Two arms sit on the ends of a robot elbow's 10 mm shaft, one turned by a drive link, the other pulled by a balance spring; that makes 24 a year. Each has 9 mm of shaft between the bearing plate and the shaft's end. At 26 mm from the shaft's axis, an M4 screw holds either the link's journal or the spring's post, both 8 mm across, against the outer face. The link loads its arm with up to 640 N, nearly square to it, in both directions. The spring pulls with 52 N at most. Its coils, 12 mm across, run 5.5 mm outside the arm's outer face and leave the post at 81 to 114° from the arm's outward direction.

One shape serves both ends, which doubles the batch and leaves nothing to mix up. It is laser-cut from 8 mm S235, leaving 1 mm to the bearing plate.

The hub is 20 mm across, with a reamed 10 mm bore. A 4 mm spring pin goes right through hub and shaft. It takes the reversing torque without slip: 640 N × 26 mm is at most 16.6 N m, or 1.7 kN at each side of the shaft.

The eye is 9 mm across and tapped M4, so neither journal nor post needs a nut.

With a radius of 6 mm, the spring's coils reach 0.5 mm inside the arm's face. The edge below the eye is therefore hollowed to let them swing. At its most stressed section there, the arm is 9 mm high: 640 × 7.4 / (8 × 9² / 6) = 44 MPa in bending. The link pulls 3 mm outside the face, so 7 mm from the middle of the arm's thickness, and twists the arm too: 640 × 7 / (0.21 × 9 × 8²) = 37 MPa in shear. Together that is √(44² + 3 × 37²) = 78 MPa, far below the steel's 235.

CAD program (CadQuery, mm):

```python
"""Lever."""

import math
import cadquery as cq

LEAD_IN = 0.6
BEARING = (10, 22, 6)
CROSS_PIN = 4
LEVER_T = 8
LEVER_R = 26
LEVER_HUB = 10
LEVER_EYE = 4.5
LEVER_HOLLOW, LEVER_HOLLOW_R = (20, -6), 3.5  # under the eye, where the spring's first coils swing


def belt(plane, circles):
    """The outline of a band laid anticlockwise round circles (x, y, r); r = 0 is a corner, r < 0 a hollow."""
    runs = []
    for (x1, y1, r1), (x2, y2, r2) in zip(circles, [*circles[1:], circles[0]]):
        way = cq.Vector(x2 - x1, y2 - y1)
        lean, way = (r1 - r2) / way.Length, way.normalized()
        out = way * lean + cq.Vector(way.y, -way.x) * math.sqrt(1 - lean * lean)
        runs.append((cq.Vector(x1, y1) + out * r1, cq.Vector(x2, y2) + out * r2))
    outline = plane.moveTo(runs[0][0].x, runs[0][0].y)
    for (_, b), (c, _) in zip(runs, [*runs[1:], runs[0]]):
        outline = outline.lineTo(b.x, b.y)
        if (c - b).Length > 1e-6:
            outline = outline.tangentArcPoint((c.x, c.y), relative=False)
    return outline.close()


lever = (
    belt(
        cq.Workplane("XY").workplane(offset=-LEVER_T / 2),
        [(0, 0, LEVER_HUB), (*LEVER_HOLLOW, -LEVER_HOLLOW_R), (LEVER_R, 0, LEVER_EYE)],
    )
    .extrude(LEVER_T)
    # the cut for the shaft, with a lead-in on the upper face
    .faces(">Z")
    .workplane(origin=(0, 0, 0))
    .cskHole(BEARING[0], BEARING[0] + 2 * LEAD_IN, 90)
    .pushPoints([(LEVER_R, 0)])
    .hole(4)  # tapped for the spring's post or the link's journal
    .cut(cq.Workplane("XZ").circle(CROSS_PIN / 2).extrude(LEVER_R, both=True))
)

result = lever
```
